- Joins a gauge's pointer to its arbor. The pointer must go on at any angle, at zero, and then stay there.
- Datum: the dial's upper face, heights positive upward.
- Arbor: taper 1:20 on diameter, 2.23 mm at -2.0 mm and 2.10 mm at its end, +0.6 mm. The hub may be pushed on with 20 N at most.
- Pointer: 0.3 mm aluminium sheet with a 3.0 mm hole, underside at +0.8 mm. It must not turn or tilt on the hub.
- The dial is 0.6 mm thick and has a 4 mm hole, which the hub must not touch.
- A fixed bearing ends at -2.1 mm. A second pointer's arbor turns above, from +2.3 mm.
- In use the pointer pushes against less than 0.1 N mm, and stops abruptly when the gauge is lifted.
- Yearly need: 3,000.

A taper lets the pointer go on at any angle and needs no screw. I give the hub a pipe that reaches down through the dial, so that 2 mm of taper can grip. At a friction of 0.2, a push of 20 N holds about 20 x 0.2 / 0.225 x 1.08 mm = 19 N mm, far above the load.

The pipe is 3 mm outside and clears the dial's hole by 0.5 mm. Its bore narrows from 2.20 to 2.10 mm. The mouth stays 0.7 mm above the bearing, so a slightly wide bore can slide further down before it grips.

The 0.3 mm sheet is too thin to hold a press fit square. It lies on a 3.6 mm flange, and the hub's tail is staked over it to a rim of the same diameter. Staking also fills the hole, so the pointer can't shift. The hub is turned from C260 brass, which is soft enough to stake without cracking.

The part in CadQuery (millimetres):

```python
"""Pointer hub. Pipe upward: it is fitted the other way up. z = 0 is the pointer's underside, 0.8 mm above the dial's upper face."""

import cadquery as cq

STRIP_T = 0.3
HUB_D, HUB_H = 3.6, 0.6
HUB_STUB, RIM_H, RIM_W, STAKE_PLAY = 3, 0.3, 0.3, 0.2  # pipe and tail; the flange's thickness; the staked rim's overhang; the tail's play before staking
PIPE_L = 2.2
TAPER = 1 / 20
TAPER_D = 2.1
TAPER_L = 2


def turned(*corners):
    """A body of revolution about z, from the (diameter, z) corners of its section."""
    return (
        cq.Workplane("XZ")
        .polyline([(d / 2, z) for d, z in corners])
        .close()
        .revolve(360, (0, 0), (0, 1))
    )


MOUTH_D = TAPER_D + TAPER * TAPER_L


def tail(d, bore, t, rim_h, staked):
    """The corners of a tail that hangs from z = 0 through a hole d in a wall t: staked to fill it and form a rim, or as turned, slim and of the same volume."""
    rim, slim = d + 2 * RIM_W, d - STAKE_PLAY
    if staked:
        return [(bore, -t - rim_h), (rim, -t - rim_h), (rim, -t), (d, -t), (d, 0)]
    end = -(rim_h * (rim**2 - bore**2) + t * (d**2 - bore**2)) / (slim**2 - bore**2)
    return [(bore, end), (slim, end), (slim, 0)]


staked = True

hub = turned(
    *tail(HUB_STUB, TAPER_D, STRIP_T, HUB_H, staked),
    (HUB_D, 0),
    (HUB_D, RIM_H),
    (HUB_STUB, RIM_H),
    (HUB_STUB, PIPE_L),
    (MOUTH_D, PIPE_L),
    (TAPER_D, PIPE_L - TAPER_L),
)

result = hub
```
